Two of these per toy form the ends of a string of three AAA cells: 200,000 a year. One touches a cell's plus pip (at most 3.8 mm across, at least 0.8 mm high). The other carries a coil spring, 5.5 mm outside, of 0.5 mm wire.

The contact stands against the bay's end wall, in a 0.5 mm slot behind small posts, and slides in from the open side down to the bay's floor. Measured from the cell's axis, which is 5.4 mm above the floor, there is 5.25 mm to a rib on one side and 5.7 mm to the side wall on the other. The floor is 1.3 mm thick and has an opening 2.4 × 1.1 mm against the end wall, 3.2 mm from the axis toward the side wall.

At the plus end a guard, 3.1 mm high from the floor, stops a cell's flat end 1.5 mm from the end wall. A flat end must not make contact.

Behind the floor, a wire or a 0.5 mm fuse lead is soldered on by hand. Current: 0.5 A, with pulses of 1.3 A.

The guard fixes how far the metal may stand out. A flat end stops at 1.5 mm from the wall, and the shortest pip reaches to 0.7 mm, so the contact point has to lie between. A plate of 0.3 mm with a 0.6 mm dimple puts it at 0.9 mm. The dimple is 3.8 mm wide at its foot, so it also centres the spring, which is 4.5 mm inside. One part thus serves both ends.

It is stamped from DC01 steel and nickel plated, which solders well and keeps a clean contact. The plate is 10.4 × 8.4 mm and fits between rib and side wall.

A 2 mm tab goes through the floor and is bent over by 65 degrees behind it, which locks the plate in. Stopping short of a right angle keeps the tab's end clear of the plastic while it is soldered. A 0.9 mm hole, 4 mm along, takes the wire or the fuse's lead.

The part in FreeCAD (millimetres):

```python
"""End contact. The origin lies where the bay's floor meets the end wall, 5.4 mm below the cell's axis;
y rises from the floor, z points from the end wall to the cell, and the side wall lies toward -x."""

import math
import FreeCAD as App
import Part
from FreeCAD import Vector

THIN = 1.3  # inner housings, ribs and sockets
CELL_PITCH = 11.4
PACK_Y = (14.7, 26.8)
CONTACT_T = 0.3
CONTACT_W = 10.4
CONTACT_H = 8.4
DIMPLE_D = 2.6
DIMPLE_H = 0.6
TAB_W = 2
TAB_OFFSET = 3.2
TAB_EYE = 4
TAB_HOLE_D = 0.9
TABS = {1: (-1, 65, 5), 2: (1, 90, 2.2)}  # side, bend and straight length of the tab, on a contact for one cell and for two
BAY_FLOOR_Y = PACK_Y[0] + THIN
CELL_Y = (BAY_FLOOR_Y + PACK_Y[1]) / 2
TAB_ROOT = THIN - CONTACT_T  # from the plate's edge to the tab's bend


def polar(centre, radius, degrees):
    return centre[0] + radius * math.cos(math.radians(degrees)), centre[1] + radius * math.sin(math.radians(degrees))


def tab_u(cells):
    """Where a contact's tab stands along it: next to the bay's side wall, in the open."""
    return TABS[cells][0] * (CELL_PITCH * (cells - 1) / 2 + TAB_OFFSET)


def along_lug(straight, off=0.0):
    """(y, z) on an end contact of a point on its solder lug's outer face, or so far off it."""
    angle = TABS[1][1]
    return polar(polar((-TAB_ROOT, 2 * CONTACT_T), 2 * CONTACT_T + off, 270 - angle), straight, 180 - angle)


def dimples(cells):
    return [(CELL_PITCH * (k - (cells - 1) / 2), CELL_Y - BAY_FLOOR_Y) for k in range(cells)]


def contact_outline(cells, tab_length):
    """A contact plate for one or two cells, laid flat."""
    half = (CONTACT_W + CELL_PITCH * (cells - 1)) / 2
    leg = [(u + tab_u(cells), v) for u, v in ((-TAB_W / 2, 0), (-TAB_W / 2, -tab_length), (TAB_W / 2, -tab_length), (TAB_W / 2, 0))]
    return [(half, 0), (half, CONTACT_H), (-half, CONTACT_H), (-half, 0), *leg]


cells = 1

_, angle, straight = TABS[cells]
corners = [Vector(x, y, 0) for x, y in contact_outline(cells, TAB_ROOT)]
outline = Part.Face(Part.makePolygon(corners + corners[:1]))
plate = outline.extrude(Vector(0, 0, CONTACT_T))
upright = [e for e in plate.Edges if e.BoundBox.ZLength > CONTACT_T / 2 and e.CenterOfMass.y > -TAB_ROOT / 2]
plate = plate.makeFillet(CONTACT_T / 2, upright)

for x, y in dimples(cells):
    boss, hollow = [
        Part.makeCone(DIMPLE_D / 2 + DIMPLE_H, DIMPLE_D / 2, DIMPLE_H, Vector(x, y, foot))
        for foot in (CONTACT_T, 0)
    ]
    plate = plate.fuse(boss).cut(hollow)

left, right = tab_u(cells) - TAB_W / 2, tab_u(cells) + TAB_W / 2
root = Part.Face(Part.makePolygon([
    Vector(left, -TAB_ROOT, 0),
    Vector(right, -TAB_ROOT, 0),
    Vector(right, -TAB_ROOT, CONTACT_T),
    Vector(left, -TAB_ROOT, CONTACT_T),
    Vector(left, -TAB_ROOT, 0),
]))
hinge, hinge_dir = Vector(0, -TAB_ROOT, 2 * CONTACT_T), Vector(-1, 0, 0)
bend = root.revolve(hinge, hinge_dir, angle)
lug = root.rotated(hinge, hinge_dir, angle).extrude(Vector(0, *polar((0, 0), straight, 180 - angle)))
plate = plate.multiFuse([bend, lug]).removeSplitter()

eye = Vector(tab_u(cells), *along_lug(TAB_EYE, CONTACT_T))
eye_dir = Vector(0, *polar((0, 0), 1, 90 - angle))
plate = plate.cut(Part.makeCylinder(TAB_HOLE_D / 2, 3 * CONTACT_T, eye, eye_dir))

result = plate.removeSplitter()
Part.show(result)
```
